- Lid over the pocket that holds the last motor in a welding robot's wrist.
- Measured from the motor's axis, the seat is flat to 26 mm on all four sides. On one side a wall rises there.
- The pocket is 42 × 41 mm. Four M3 threads stand at ±21.5 mm both ways.
- The motor's encoder ends 6 mm below the seat.
- It sits close to the torch, so expect spatter, and knocks of up to 200 N.
- It is opened only to reach the motor's plugs. 400 a year.

A flat plate does this. It is 51 mm square with 4 mm corners, which leaves 0.5 mm to the wall on the one side and covers the pocket by over 4 mm all round.

I cut it by laser from 2 mm 5052 aluminium and powder-coat it. On a 41 mm span a 200 N knock bends it less than 0.1 mm, far from the encoder 6 mm below. Thinner sheet would survive that too, but would bow more easily between screws 43 mm apart and let dust in. A plastic lid would be lighter by a few grams, and spatter would burn through it.

The four holes are 3.4 mm for M3 button screws, with 2.3 mm of metal left to the edge.

CAD program (build123d, mm):

```python
"""Wrist cap."""

import math
from collections import namedtuple
from build123d import *

LEAD_IN = 0.5
PITCH = {3: 0.5, 4: 0.7, 5: 0.8, 6: 1, 8: 1.25, 10: 1.5, 12: 1.5, 16: 2, 20: 1.5}  # M12 and M20 are the fine threads of glands and plugs
CLEAR = {3: 3.4, 4: 4.5, 5: 5.5, 6: 6.6, 8: 9, 10: 11, 16: 18}
UP = (Align.CENTER, Align.CENTER, Align.MIN)
DOWN = (Align.CENTER, Align.CENTER, Align.MAX)


def polar(r, angle, centre=(0, 0)):
    return centre[0] + r * math.cos(math.radians(angle)), centre[1] + r * math.sin(math.radians(angle))


def grid(us, vs):
    return [(u, v) for u in us for v in vs]


def oblong(u0, u1, v0, v1, r):
    return [(u0 + r, v0 + r, r), (u1 - r, v0 + r, r), (u1 - r, v1 - r, r), (u0 + r, v1 - r, r)]


COVER_T = 2
WRIST_CAP_SPOTS = grid((-21.5, 21.5), (-21.5, 21.5))


def tangents(circles, inset=0):
    """The straight runs of a band laid anticlockwise round circles (u, v, r); a negative r is a hollow."""
    runs = []
    for (u0, v0, r0), (u1, v1, r1) in zip(circles, circles[1:] + circles[:1]):
        angle = math.degrees(math.atan2(v1 - v0, u1 - u0) - math.acos((r0 - r1) / math.hypot(u1 - u0, v1 - v0)))
        runs.append((polar(r0 - inset, angle, (u0, v0)), polar(r1 - inset, angle, (u1, v1))))
    return runs


def band(circles, inset=0):
    """The face inside that band."""
    runs, edges = tangents(circles, inset), []
    for (a, b), (c, _) in zip(runs, runs[1:] + runs[:1]):
        edges += [Edge.make_line(a, b), Edge.make_tangent_arc(b, Vector(b) - Vector(a), c)]
    return Face(Wire(edges))


def rounded(corners):
    """A polygon whose corners (u, v) may have a radius as a third number."""
    with BuildSketch() as sketch:
        Polygon(*[c[:2] for c in corners], align=None)
        for corner in corners:
            if len(corner) > 2:
                fillet(sketch.vertices().sort_by_distance(corner[:2])[0], corner[2])
    return sketch.sketch


def spun(corners, place=Location()):
    """A body of revolution from corners (r, z), about the z of its place."""
    with BuildPart() as part:
        revolve(Plane.XZ * rounded(corners), Axis.Z)
    return place * part.part


def tap_drill(d):
    return round(d - PITCH[d] + 0.01, 1)


def cutter(cut):
    with BuildPart() as part:
        if cut.kind == "flat":
            with BuildSketch():
                RectangleRounded(*cut.size)
            extrude(amount=cut.depth)
        elif cut.kind == "slot":
            with BuildSketch():
                SlotOverall(*cut.size, rotation=90)
            extrude(amount=cut.depth)
        elif cut.kind in ("seat", "spot"):
            Cylinder(cut.size / 2, cut.depth, align=UP)
        elif cut.kind == "bore":
            add(spun([(0, 0), (cut.size / 2, 0), (cut.size / 2, cut.depth - LEAD_IN), (cut.size / 2 + LEAD_IN + 0.5, cut.depth + 0.5),
                (0, cut.depth + 0.5)]))
        else:
            Cylinder(cut.size / 2, cut.depth, align=DOWN)
            if cut.kind == "tap":
                Cylinder(tap_drill(cut.size) / 2, cut.depth + 2 * PITCH[cut.size], align=DOWN)
            if cut.kind == "ream":
                Cylinder(cut.size / 2 - 0.1, cut.depth + 1, align=DOWN)
    return part.part


def machine(cuts):
    """Takes the machined features out of the part that is being built."""
    for cut in cuts:
        tool = cutter(cut)
        add([place * tool for place in cut.places], mode=Mode.SUBTRACT)


def punch(spots, d):
    """Round holes in the sketch that is being drawn."""
    with Locations(*spots):
        Circle(d / 2, mode=Mode.SUBTRACT)


Plate = namedtuple("Plate", "outline t holes slots cuts", defaults=[[], []])
WRIST_CAP = Plate(oblong(-25.5, 25.5, -25.5, 25.5, 4), COVER_T, [(WRIST_CAP_SPOTS, CLEAR[3])])
plate = WRIST_CAP

with BuildPart() as part:
    with BuildSketch():
        if len(plate.outline) > 1:
            add(band(plate.outline))
        else:
            Circle(plate.outline[0][2])
        for spots, d in plate.holes:
            punch(spots, d)
        for spots, length, width in plate.slots:
            with Locations(*spots):
                SlotOverall(length, width, mode=Mode.SUBTRACT)
    extrude(amount=plate.t)
    machine(plate.cuts)

result = part.part
```
